- Seals the seam between an aircraft's lower shell and its removable cover against rain.
- Datum: the shell's outline, a 290 × 130 mm rectangle with 10 mm cut off each corner.
- The seat is a flat ledge in the shell, from 1 mm to 5.5 mm inside the outline. A lip borders it outside; the edge of a frame plate stands 5.8 mm inside the outline.
- The cover's 2 mm wide edge presses on it, 1.5 to 3.5 mm inside the outline. At the four arms, soft seals press in its place.
- Hard stops hold seat and cover 2.2 mm apart.
- Both halves are sintered plastic and not quite flat. Only four screws close them.
- Opened at each service. 120 a year.

Four screws round a long seam can't press hard, and the halves aren't flat. That asks for a soft material with plenty of travel: closed-cell EPDM sponge, which takes up no water and recovers after each opening.

It is 3 mm thick in a gap of 2.2 mm, so it is squeezed by 27%. A solid rubber of that thickness would hold the cover off its stops.

The ring is 4.4 mm wide and starts 1.1 mm inside the outline. It fills the ledge but for 0.1 mm at the lip, and the cover's edge lands well within it. One unbroken loop has no joint to leak. It is laser cut from sheet, since 120 a year don't call for a die of this size.

CAD program (build123d, mm):

```python
"""Shell gasket."""

from build123d import *

BODY = (145, 65)
BODY_CORNER = 10


def outline(points, r=0):
    """A polygon; a third number at a corner is its radius."""
    with BuildSketch() as sketch:
        Polygon(*[p[:2] for p in points], align=None)
        for p in points:
            if radius := p[2] if len(p) > 2 else r:
                fillet(sketch.vertices().sort_by_distance((*p[:2], 0))[0], radius)
    return sketch.sketch


def octagon(x0, x1, half, corner):
    return outline([(x0 + corner, -half), (x1 - corner, -half), (x1, corner - half), (x1, half - corner),
                    (x1 - corner, half), (x0 + corner, half), (x0, half - corner), (x0, corner - half)])


def pad(sketch, axis, start, stop, at=Location(), mode=Mode.ADD):
    """Extrudes a sketch along an axis; it is drawn in (y, z), (x, z) or (x, y)."""
    start, stop = sorted((start, stop))
    plane = Plane(at * {"x": Plane.YZ.offset(start), "y": Plane.XZ.offset(-stop), "z": Plane.XY.offset(start)}[axis].location)
    extrude(plane * sketch, amount=stop - start, dir=plane.z_dir, mode=mode)


def body_plan(inset=0):
    return octagon(inset - BODY[0], BODY[0] - inset, BODY[1] - inset, BODY_CORNER - 0.6 * inset)


SEAL_WIDTH = 5.5
SEAL_T = 3
SEAL_LIP = 1

with BuildPart() as part:
    pad(body_plan(SEAL_LIP + 0.1) - body_plan(SEAL_WIDTH), "z", 0, SEAL_T)

result = part.part
```
